This part holds the outer bearing of a belt drum on a tracked trailer mover, and one design must serve the fixed front drum and the sliding rear one. The datum is the outboard face of the track's outer plate, on the drum's axis.
- Plate: 4 mm thick, with a 48.3 mm hole at the front; at the rear the hole is 6 mm longer, for 3 mm of travel each way.
- Bearing: 25 × 42 × 9 mm, from 3 mm below the face to 6 mm above it. It must be free to move 1.2 mm outward. Radial load about 1.3 kN.
- Two M5 threads in the plate, 36 mm from the axis toward the machine's middle, ±12 mm across. The screws have 11.8 mm flanges.
- Rear only: a 10 mm tension pin 76 mm from the axis on the same side, which circles at a 3 mm radius and must push the part along.
- A cover leaves 10 mm above the plate.
- Volume: 4,000 a year.

One casting does both jobs if it has slots where the front drum would need only holes. At 4,000 a year I die-cast it in A380 and machine the bearing seat.

A 48 mm spigot, 3 mm deep, sits in the plate's hole and carries the radial load. In the longer rear hole it does so only up and down, and the clamped screws hold the belt's pull. The seat is bored to 42.02 mm, so the bearing's outer ring can slide, and its shoulder stands 1.2 mm beyond the ring.

A 6 mm thick tail reaches 88 mm toward the machine's middle. Its two screw slots allow the 3 mm of travel each way. The slot for the tension pin is 10.2 mm wide and runs across the tail. The pin's sideways swing is lost in it, and only the push along the track gets through.

A rib 5.5 mm wide stiffens the tail between the screws. Rib and bearing housing rise 9.5 mm, under the cover's 10 mm.

The model, in FreeCAD:

```python
"""Bearing carrier."""

import math
import FreeCAD as App
import Part
from FreeCAD import Vector

SIDES = (1, -1)  # the two screw slots, either side of the tail's centre line
DRUM_Y = 206
SMALL_BEARING = (25, 42, 9)  # ISO 15 size 6905
CARRIER_SEAT = SMALL_BEARING[1] + 0.02
END_FLOAT = 1.2
CARRIER_R, CARRIER_T, CARRIER_H = 25.5, 6, 9.5
CARRIER_SPIGOT_D, CARRIER_SPIGOT_L = 48, 3
CARRIER_MOUTH = 37
CARRIER_TAIL, CARRIER_TAIL_W, CARRIER_WAIST, CARRIER_RIB = 88, 40, 46, (66, 5.5)
CARRIER_SCREW = (36, 12)
TAKE_UP = 3  # the rear drum slides so far each way
BAR_Y = 130
BAR_PIN = 10
YOKE = BAR_PIN + 0.2
YOKE_W = 28
DRAFT = 1.5
CLEAR = {3: 3.4, 4: 4.5, 5: 5.5, 6: 6.6, 8: 9}  # ISO 273 clearance holes


def slope(angle):
    return math.tan(math.radians(angle))


def section(*points):
    """Half the section of a round piece, as (radius, height), for a revolve about Z."""
    corners = [Vector(r, 0, z) for r, z in points]
    return Part.Face(Part.makePolygon(corners + corners[:1]))


def outline(centres, radius, z):
    """A convex outline with round corners, from the corners' centres, counterclockwise."""
    points = [Vector(x, y, z) for x, y in centres]
    count = len(points)
    along = [(points[(i + 1) % count] - points[i]).normalize() for i in range(count)]
    out = [Vector(d.y, -d.x, 0) for d in along]
    edges = []
    for i in range(count):
        j = (i + 1) % count
        middle = (along[i - 1] - along[i]).normalize()
        start = points[i] + out[i - 1] * radius
        end = points[i] + out[i] * radius
        edges.append(Part.Arc(start, points[i] + middle * radius, end).toShape())
        edges.append(Part.LineSegment(end, points[j] + out[i] * radius).toShape())
    return Part.Wire(edges)


def drafted(centres, radius, height, taper):
    """A round-cornered block on the XY plane that narrows upwards by the taper."""
    top = radius - height * slope(taper)
    return Part.makeLoft([outline(centres, radius, 0), outline(centres, top, height)], True, True)


def yoke(x):
    """The slot that a pin of the tension bar works in."""
    return drafted([(x, -TAKE_UP), (x, TAKE_UP)], YOKE / 2, CARRIER_T, -DRAFT)


def rib_outline(inset, z):
    length, half = CARRIER_RIB[0], CARRIER_RIB[1] / 2 - inset
    return Part.makePolygon([
        Vector(-length + inset, -half, z),
        Vector(-inset, -half, z),
        Vector(-inset, half, z),
        Vector(-length + inset, half, z),
        Vector(-length + inset, -half, z),
    ])


CARRIER_SHOULDER = SMALL_BEARING[2] - CARRIER_SPIGOT_L + END_FLOAT


def carrier_casting():
    seat = CARRIER_SEAT / 2
    lead = [(seat + 0.5, -CARRIER_SPIGOT_L), (seat, 0.5 - CARRIER_SPIGOT_L)]

    # the tail; its front end lies within the bore
    corner = 7
    end_y = YOKE_W / 2 - 1
    turn = math.atan2(CARRIER_TAIL_W / 2 - end_y, CARRIER_TAIL - CARRIER_WAIST)
    edge = [
        (0, CARRIER_TAIL_W / 2 - corner),
        (-CARRIER_WAIST + corner * math.tan(turn / 2), CARRIER_TAIL_W / 2 - corner),
        (-CARRIER_TAIL + corner, end_y - corner * math.tan((math.pi / 2 - turn) / 2)),
    ]
    tail = drafted(edge + [(x, -y) for x, y in reversed(edge)], corner, CARRIER_T, 2 * DRAFT)

    rib = Part.makeLoft([rib_outline(0, 0), rib_outline(CARRIER_H * slope(DRAFT), CARRIER_H)], True, True)
    ring = Part.makeCone(CARRIER_R, CARRIER_R - CARRIER_H * slope(2 * DRAFT), CARRIER_H)
    spigot = Part.makeCone(CARRIER_SPIGOT_D / 2 - CARRIER_SPIGOT_L * slope(2 * DRAFT), CARRIER_SPIGOT_D / 2,
                           CARRIER_SPIGOT_L, Vector(0, 0, -CARRIER_SPIGOT_L))
    body = ring.multiFuse([tail, rib, spigot]).removeSplitter()

    bore = section((0, -CARRIER_SPIGOT_L), *lead, (seat, CARRIER_SHOULDER), (CARRIER_MOUTH / 2, CARRIER_SHOULDER),
                   (CARRIER_MOUTH / 2 + 0.3, CARRIER_H), (0, CARRIER_H))
    body = body.cut(bore.revolve(Vector(0, 0, 0), Vector(0, 0, 1), 360))

    for s in SIDES:
        x, y = -CARRIER_SCREW[0], s * CARRIER_SCREW[1]
        body = body.cut(drafted([(x - TAKE_UP, y), (x + TAKE_UP, y)], CLEAR[5] / 2, CARRIER_T, -DRAFT))
    body = body.cut(yoke(BAR_Y - DRUM_Y))
    return body.removeSplitter()


result = carrier_casting()
Part.show(result)
```
